A NEMA 17 stepper that drives a toothed belt has to be held on the moving carriage of a pipetting robot. The carriage is a flat plate 9 mm thick, open from below during assembly, and the motor's shaft lies level, 36 mm above its top. The motor is 42.3 mm square with a 22 mm pilot and four M3 threads, 4.5 mm deep, on a 31 mm square. On its shaft the pulley's 16 mm hub comes to within 10.2 mm of the motor's face. Both spans of the belt pull forward, square to the shaft, with 12 N each. 300 brackets a year are wanted.

The belt pulls with 2 × 12 = 24 N at 36 mm above the carriage. A plate standing on edge takes this along its width of 54 mm, so no foot or rib is needed. The moment of 24 × 36 = 864 N mm puts only 27 N on screws 32 mm apart. The belt runs 21.7 mm from the motor's face, which is 17.2 mm to the side of the plate's middle, so it also twists the plate about the vertical with 24 × 17.2 = 413 N mm. That adds only 13 N sideways at each screw.

The plate's lower edge has to take M4 threads, which decides the thickness. At 9 mm it keeps 2.5 mm of metal on each side of the threads and ends 1.2 mm short of the pulley's hub. M3 × 12 screws then reach 3 mm into the motor.

The bracket is milled from aluminium 6061. A 22.2 mm bore centres the motor on its pilot, and the four 3.4 mm holes only clamp it. The plate is 60 mm high, which covers the motor's whole face.

The part in build123d (millimetres):

```python
"""Y motor bracket."""

from itertools import product as each_of
from typing import NamedTuple
from build123d import *

X = Vector(1, 0, 0)
Z = Vector(0, 0, 1)
UP = (Align.CENTER, Align.CENTER, Align.MIN)
CUT = Mode.SUBTRACT


class Block(NamedTuple):
    """The room that a piece or feature takes. A piece's origin is the middle of its block's underside."""
    left: float
    right: float
    front: float
    back: float
    bottom: float
    top: float

    def but(self, **faces):
        return self._replace(**faces)

    def mirrored(self):
        return self.but(left=-self.right, right=-self.left)

    @property
    def size(self):
        return Vector(self.right - self.left, self.back - self.front, self.top - self.bottom)

    @property
    def middle(self):
        return Vector(self.left, self.front, self.bottom) + self.size / 2

    @property
    def at(self):
        return Pos(self.middle.X, self.middle.Y, self.bottom)


class Screws(NamedTuple):
    """A pattern of screws or studs. It places them, and gives the holes to both pieces that they join."""
    name: str
    kind: str
    d: int
    length: float
    way: Vector  # where the shanks point
    points: list  # where the heads bear
    sunk: float = 0  # depth of the counterbores

    def nuts(self, name, kind, grip):
        """The nuts that bear from the other side."""
        return Screws(name, kind, self.d, self.length - grip, -self.way, [point + self.way * grip for point in self.points])

    @property
    def places(self):
        return [Plane(point, z_dir=-self.way).location for point in self.points]


class Guide(NamedTuple):
    """A miniature ball rail and its carriage."""
    wide: float
    high: float
    pitch: float
    seat: float  # height at which the rail's screws bear
    top: float
    gap: float
    block_wide: float
    block_long: float
    steel: float  # the carriage's body between its plastic end caps
    along: float
    across: float


def about(middle, pitch, count=2):
    return tuple(middle + pitch * (i - (count - 1) / 2) for i in range(count))


def grid(*axes):
    return [Vector(point) for point in each_of(*[a if isinstance(a, tuple) else (a,) for a in axes])]


CAP, BUTTON, SUNK = SCREW_KINDS = "ISO4762", "ISO7380", "ISO10642"
PITCH = {3: 0.5, 4: 0.7, 5: 0.8, 6: 1, 8: 1}  # the tapped M8 threads have the fine pitch
CLEAR = {3: 3.4, 4: 4.5, 5: 5.5, 6: 6.6, 8: 9}
COUNTERBORE = {3: 6.5, 4: 7.5, 5: 10, 6: 11}
MGN15 = Guide(15, 10, 40, 5.5, 16, 4, 32, 42.1, 26.7, 20, 25)
NEMA17_HOLES = 31
NEMA17_PILOT = 22
BEAM = Block(-335, 335, 432, 495.5, 274, 375)
CARRIAGE = Block(-278, -158, 424, 504, BEAM.top + MGN15.top, 400)
ARM = Block(CARRIAGE.left, -263, 97, 500, 340, 460)
BRACKET = Block(-245, -236, 428, 482, CARRIAGE.top, ARM.top)
Y_MOTOR = Vector(BRACKET.right, BRACKET.middle.Y, 436)
BRACKET_SCREWS = Screws("Bracket screw", SUNK, 4, 16, Z, grid(BRACKET.middle.X, about(BRACKET.middle.Y, 32), CARRIAGE.bottom))
Y_MOTOR_SCREWS = Screws("Y motor screw", CAP, 3, 12, X, grid(BRACKET.left, about(Y_MOTOR.Y, NEMA17_HOLES), about(Y_MOTOR.Z, NEMA17_HOLES)))


def solid(block, radius=0, axis=Axis.Z, mode=Mode.ADD):
    """A block, with its edges along the axis rounded."""
    with BuildPart() as tool:
        with Locations(block.middle):
            Box(*block.size)
        if radius:
            fillet(tool.edges().filter_by(axis), radius)
    add(tool.part, mode=mode)


def drill(points, way, d, depth):
    with Locations(*[Plane(point, z_dir=way) for point in points]):
        Cylinder(d / 2, depth, align=UP, mode=CUT)


def cleared(*patterns):
    """Clearance holes, with their counterbores or countersinks."""
    for screws in patterns:
        drill(screws.points, screws.way, CLEAR[screws.d], screws.length)
        if screws.sunk:
            drill(screws.points, -screws.way, COUNTERBORE[screws.d], screws.sunk)
        if screws.kind == SUNK:
            with Locations(*[Plane(point, z_dir=screws.way) for point in screws.points]):
                Cone(1.12 * screws.d, screws.d / 2, 0.62 * screws.d, align=UP, mode=CUT)


def tapped(*patterns, through=False):
    """Threads go 1.5 pitches past the screws' tips and their core holes as far again, or they go through."""
    for screws in patterns:
        pitch = PITCH[screws.d]
        drill(screws.points, screws.way, screws.d, screws.length + (5 if through else 1.5 * pitch))
        drill(screws.points, screws.way, screws.d - pitch, screws.length + 3 * pitch)


def own(piece, block):
    """The piece about its own origin."""
    with BuildPart() as moved:
        add(block.at.inverse() * piece.part)
    return moved.part


with BuildPart() as bracket:
    solid(BRACKET)
    drill([Y_MOTOR], -X, NEMA17_PILOT + 0.2, BRACKET.size.X)
    cleared(Y_MOTOR_SCREWS)
    tapped(BRACKET_SCREWS)

result = own(bracket, BRACKET)
```
